- 720 a year, for a motion platform with twelve leg joints.
- The block holds a joint's shaft on a flat steel plate, and lets it roll without play.
- Datum: plate face, and the middle of the block along the shaft. Shaft axis 34 mm above the plate.
- Bearings: two angular contact, 17 × 40 × 12 mm, back to back, their outer faces 48 mm apart. A nut on the shaft draws the inner rings together, so each outer ring needs support on its inward side.
- Plate: M6 threads on 65 × 33 mm, the 65 across the shaft; two Ø8 dowels 65 mm apart on the middle line, standing 12 mm high.
- The next block stands 96 mm away, side by side.
- Load: 3.8 kN up or down at a pin 40 mm beyond the bearings' outer face, and up to 2.7 kN along the shaft. On the upper plate the leg leans up to 67° to the side, which puts up to 3.5 kN sideways on the pin.
- Indoors, dry.

Both bearings must share one axis, so the bore is a plain Ø40 right through. Two circlip grooves take the place of shoulders, and are cut in the same set-up. The circlips stand inward of the bearings, where the preload pushes the outer rings.

The block is milled from C45. Its body is 48 mm wide, leaving 4 mm beside the bore and 2.75 mm at the grooves, with 14 mm below the bore.

An upward pull is the worst case for the screws. It tips the block about its far edge with 3,800 × 88 = 334 N m, which puts about 4 kN on each of the two near screws. An M6 of class 8.8 carries that. The foot is 80 mm wide, so 16 mm stays free to the next block, and 12 mm thick, so the heads sink in.

One dowel hole is 8.03 mm and locates. The other is 8.2 mm, and takes up the error in pitch.

A sideways load turns the block on the plate with 3,500 × 64 = 224 N m. The four screws grip with only about 200 N m (9 kN each, friction 0.15, 36 mm from the middle), so the dowels must hold the block at the peak. Even without the screws' grip, each bears 224 / 0.065 = 3.4 kN along the shaft, and the close one 3.5 kN sideways as well, together 4.9 kN. That is 51 MPa in its hole, which C45 carries easily. The block may slip by about 0.1 mm at the looser dowel before that one bears. That is play, which the joint must not have, so the screws must be of class 12.9, not 8.8. At 15 kN each they grip with 4 × 15,000 × 0.15 × 0.036 = 324 N m against turning and 9 kN against sliding. The peak takes 69% of the one and 39% of the other, together √(0.69² + 0.39²) = 79%, so the block then stays put.

The part in CadQuery (millimetres):

```python
"""Bearing block. Stands on z = 0, its bore along y."""

import cadquery as cq

CLEAR = {4: 4.5, 5: 5.5, 6: 6.6}
CBORE = {4: (7.6, 4.2), 5: (9.5, 5.5), 6: (11.0, 6.5)}  # diameter, depth
LEAD_IN = 0.5
BLOCK_L, BLOCK_W, AXIS_H, BLOCK_CHAMFER, BLOCK_BLEND = 48, 48, 34, 14, 8
BLOCK_FOOT_W, BLOCK_FOOT_T, BLOCK_FOOT_R = 80, 12, 5
BLOCK_ROW, BLOCK_SCREW_Y, BLOCK_M, DOWEL_D = 32.5, 16.5, 6, 8
DOWEL_SLIP, DOWEL_FREE = 0.03, 0.2  # in the block: one hole locates, the other clocks and takes up the pitch's error
JOINT_BEARING = (17, 40, 12)  # 7203: bore, outside, width
CLIP_GROOVE_D = 42.5
CLIP_GROOVE_W = 1.85

CLIP_Y = BLOCK_L / 2 - JOINT_BEARING[2]  # the face of a circlip that its bearing leans on

top = AXIS_H + BLOCK_W / 2
body = (
    cq.Workplane("XY")
    .box(BLOCK_W, BLOCK_L, top, centered=(True, True, False))
    .edges("|Y and >Z")
    .chamfer(BLOCK_CHAMFER)
    .edges("|Y")
    .filter(lambda e: e.Center().z > AXIS_H)
    .fillet(BLOCK_BLEND)
)
foot = (
    cq.Workplane("XY")
    .box(BLOCK_FOOT_W, BLOCK_L, BLOCK_FOOT_T, centered=(True, True, False))
    .edges("|Z")
    .fillet(BLOCK_FOOT_R)
)
bore = (
    cq.Workplane("XZ", origin=(0, 0, AXIS_H))
    .circle(JOINT_BEARING[1] / 2)
    .extrude(BLOCK_L / 2, both=True)
)

# the bore has a lead-in at each end
block = (
    body.union(foot)
    .cut(bore)
    .faces("<Y or >Y")
    .edges(cq.selectors.RadiusNthSelector(-1))
    .chamfer(LEAD_IN)
)

for way in (1, -1):
    groove = (
        cq.Workplane("XZ", origin=(0, way * (CLIP_Y - CLIP_GROOVE_W / 2), AXIS_H))
        .circle(CLIP_GROOVE_D / 2)
        .extrude(CLIP_GROOVE_W / 2, both=True)
    )
    block = block.cut(groove)

block = (
    block.copyWorkplane(cq.Workplane("XY", origin=(0, 0, BLOCK_FOOT_T)))
    .rarray(2 * BLOCK_ROW, 2 * BLOCK_SCREW_Y, 2, 2)
    .cboreHole(CLEAR[BLOCK_M], *CBORE[BLOCK_M])
)

for x, play in ((BLOCK_ROW, DOWEL_SLIP), (-BLOCK_ROW, DOWEL_FREE)):
    d = DOWEL_D + play
    block = (
        block.faces("<Z")
        .workplane(origin=(x, 0, 0))
        .cskHole(d, d + 2 * LEAD_IN, 90, depth=BLOCK_FOOT_T)
    )

result = block
```
